Inside a child's hip drive, a 10 mm steel post stands in a plastic housing and carries a rope pulley and, above it, a swinging arm. The post's outer part needs a tie to the housing, across the face of the pulley.

Take the post's axis as datum. The pulley has 31 mm radius. The housing offers a recess 20.4 mm wide, up to 40.3 mm from the axis, with an M3 insert at 35 mm. Pulley hub and arm leave 4 mm between them. Spacer rings of 24 and 12.5 mm diameter clamp the tie round the post.

It also carries a small cord clamp with two M3 screws, at 23 and 35 mm; the outer one can go on into the housing. At peak the post is loaded with 340 N across its axis. Ten a year.

With 4 mm between two moving parts, the tie has to be thin and stiff, which rules out plastic. A flat tab of 3 mm 6061-T6 leaves 0.5 mm on each side.

It is 20 mm wide, so the housing's recess also keeps it from turning. The inner end is a half circle round the post and the outer end stops at 40 mm. If the whole load came sideways on the tab, 340 N × 35 mm on a section of 20 × 3 mm would be 60 MPa, well within the alloy.

The two outer holes differ on purpose. At 35 mm a 3.4 mm clearance hole lets one screw hold cord clamp and tab to the housing together. At 23 mm, over the pulley, there is nothing to screw into, so the tab itself is tapped M3.

The blank is cut from sheet, then drilled and tapped in a jig.

The model, in CadQuery:

```python
"""Tab."""

import cadquery as cq

CLEARANCE = {2: 2.4, 2.5: 2.9, 3: 3.4, 4: 4.5, 5: 5.5, 6: 6.6, 8: 9}
SPACER_BORE = 10.1
TAB_W = 20
TAB_T = 3
TAB_TOP = 40
CLAMP_Y = 29
CLAMP_PITCH = 12

CLAMP_SCREWS = [(0, CLAMP_Y - CLAMP_PITCH / 2), (0, CLAMP_Y + CLAMP_PITCH / 2)]

tab = (
    cq.Workplane("XY")
    .moveTo(-TAB_W / 2, 0)
    .threePointArc((0, -TAB_W / 2), (TAB_W / 2, 0))
    .lineTo(TAB_W / 2, TAB_TOP)
    .lineTo(-TAB_W / 2, TAB_TOP)
    .close()
    .extrude(TAB_T)
    .edges("|Z and >Y")
    .fillet(1)
)

for d, at in ((SPACER_BORE, (0, 0)), (3, CLAMP_SCREWS[0]), (CLEARANCE[3], CLAMP_SCREWS[1])):
    tab = tab.cut(cq.Workplane("XY").center(*at).circle(d / 2).extrude(TAB_T))

result = tab
```
